In a robot's wrist joint, the gear's cam must be clamped against a shoulder on the hollow motor shaft, which turns at up to 3,750 rpm. The shaft ends in an M19 × 1 thread, 3.8 mm long, and its end lies 5 mm in front of the cam. The gear pulls on the cam with up to 83 N. On the cam's face, a ball bearing begins at 32.4 mm diameter and must stay free. A rubber V-ring on a 14 mm tube through the shaft needs a flat running face level with the shaft's end; its lip reaches 23 mm diameter. The space is greased, and 1,500 joints are built a year.

The load is light: 83 N on a 19 mm thread. What matters is a flat, square face for the rubber lip and a way to grip the part with a spanner.

Hexagon bar, 27 mm across flats, gives both. The flats stand 2 mm outside the 23 mm lip, and the corners reach 31.2 mm, just inside the cam's bearing at 32.4 mm. The next common bar, 30 mm, would reach 34.6 mm and cover it.

The nut is sawn off, faced to 5 mm so that it ends level with the shaft, bored and threaded M19 × 1. Free-cutting steel makes this quick, and the grease keeps it from rusting. Threadlocker holds it, as there is no length for a second nut.

The part in FreeCAD (millimetres):

```python
"""Wrist cam nut."""

import math

import FreeCAD as App
import Part
from FreeCAD import Vector

CAM_NUT = 5

journal = 20
nose = journal - 1
nut = nose + 8

corner_radius = nut / 2 / math.cos(math.radians(30))
corners = [Vector(corner_radius * math.cos(math.radians(60 * i)),
                  corner_radius * math.sin(math.radians(60 * i)), 0) for i in range(6)]
hexagon = Part.Face(Part.makePolygon(corners + [corners[0]]))

part = hexagon.extrude(Vector(0, 0, CAM_NUT))
part = part.cut(Part.makeCylinder(nose / 2, CAM_NUT + 2, Vector(0, 0, -1)))

result = part
Part.show(result)
```
